Between wafers, a jet of water washes the turning chuck of a wafer grinder from its middle outward. This part sits on a fixed stem in front of the chuck and forms the jet.

Heights are from the stem's shoulder, on which the part stands.
- Stem: a pin 14.9 mm in diameter and 50 mm high, with water coming up through its 6 mm bore. An O-ring sits at 42 mm. A groove 6 mm wide and 13 mm in diameter, at 10 mm, takes the tip of an M5 set screw.
- Chuck: top face at 82 mm, 310 mm across, its axis 225 mm from the stem's.
- The jet must land within 25 mm of the chuck's axis. Its direction is set by hand at assembly.
- Wafers are carried across at 139 mm.
- Deionised water at up to 0.4 MPa, 20 L/min at most; slurry outside.
- Volume: 40 a year.

The jet has to clear the chuck's rim and still come down near its middle, so it starts high and dips gently.

The 3 mm jet hole leaves the axis at 111 mm, 29 mm above the chuck, and slants down 8°. It comes down 29 / tan 8° = 206 mm away, 19 mm short of the chuck's axis. The hole is about 19 mm long, six times its width, which guides the jet. At 0.4 MPa it can pass no more than 28 m/s × 7.1 mm² = 12 L/min.

The body is turned from acetal rod, 44 mm in diameter and 137 mm high, 2 mm below the path of the wafers. Acetal doesn't rust and is kinder than metal to a wafer that touches it.

A 15 mm bore, 52 mm deep, turns on the pin for aiming; its mouth is chamfered for the O-ring. On its way in, the ring also slides past the set screw's hole. Until it is squeezed it stands 0.3 mm proud of the bore all round, and in a plain bore the hole's sharp inner edge could cut it. So the bore widens to 16 mm from 7 to 13 mm, which sets that edge back by 0.5 mm, clear of the ring. Slopes of 14° at both ends lead the ring through. Water lifts the nozzle with 0.4 × 177 = 71 N. The set screw in the groove holds it, and the thick wall gives its thread 14 mm.

The part in FreeCAD (millimetres):

```python
"""Chuck nozzle. Turns on its stem to be aimed. Its jet slants down onto the middle of the turning chuck and washes it outward."""

import math

import FreeCAD as App
import Part
from FreeCAD import Vector

STAINLESS = 1.52
WAIST_Z = 825
TUB_FLOOR = WAIST_Z + STAINLESS
NOZZLE_WASHER_T = 1.5
NOZZLE_TOP = 985
NOZZLE_D = 44
NOZZLE_BORE = 6
NOZZLE_FOOT = 20
NOZZLE_PIN_D = 15
NOZZLE_PIN_L = 50
NOZZLE_SCREW_Z = 10
NOZZLE_RELIEF_D = 16
NOZZLE_Z = TUB_FLOOR + NOZZLE_WASHER_T + NOZZLE_FOOT
NOZZLE_JET_Z = 959
NOZZLE_DIP = 8

top, jet = NOZZLE_TOP - NOZZLE_Z, NOZZLE_JET_Z - NOZZLE_Z

body = Part.makeCylinder(NOZZLE_D / 2, top - 18)
body = body.fuse(Part.makeCone(NOZZLE_D / 2, 12, 18, Vector(0, 0, top - 18)))

# Pin socket with a chamfered mouth
mouth = NOZZLE_PIN_D / 2 + 1
body = body.cut(Part.makeCone(mouth, 0, mouth))
body = body.cut(Part.makeCylinder(NOZZLE_PIN_D / 2, NOZZLE_PIN_L + 2))

# Relief with sloped ends: keeps the edge of the set screw's hole off the O-ring
relief = NOZZLE_RELIEF_D / 2
body = body.cut(Part.makeCone(relief - 1, relief, 4, Vector(0, 0, NOZZLE_SCREW_Z - 7)))
body = body.cut(Part.makeCylinder(relief, 6, Vector(0, 0, NOZZLE_SCREW_Z - 3)))
body = body.cut(Part.makeCone(relief, relief - 1, 4, Vector(0, 0, NOZZLE_SCREW_Z + 3)))

# Water bore with a drill point
body = body.cut(Part.makeCylinder(NOZZLE_BORE / 2, jet + 6))
body = body.cut(Part.makeCone(NOZZLE_BORE / 2, 0, 0.3 * NOZZLE_BORE, Vector(0, 0, jet + 6)))

dip = math.radians(NOZZLE_DIP)
jet_dir = Vector(math.cos(dip), 0, -math.sin(dip))
body = body.cut(Part.makeCylinder(3 / 2, NOZZLE_D, Vector(0, 0, jet), jet_dir))
body = body.cut(Part.makeCylinder(5 / 2, NOZZLE_D, Vector(0, 0, NOZZLE_SCREW_Z), Vector(0, -1, 0)))  # M5

result = body.removeSplitter()
Part.show(result)
```
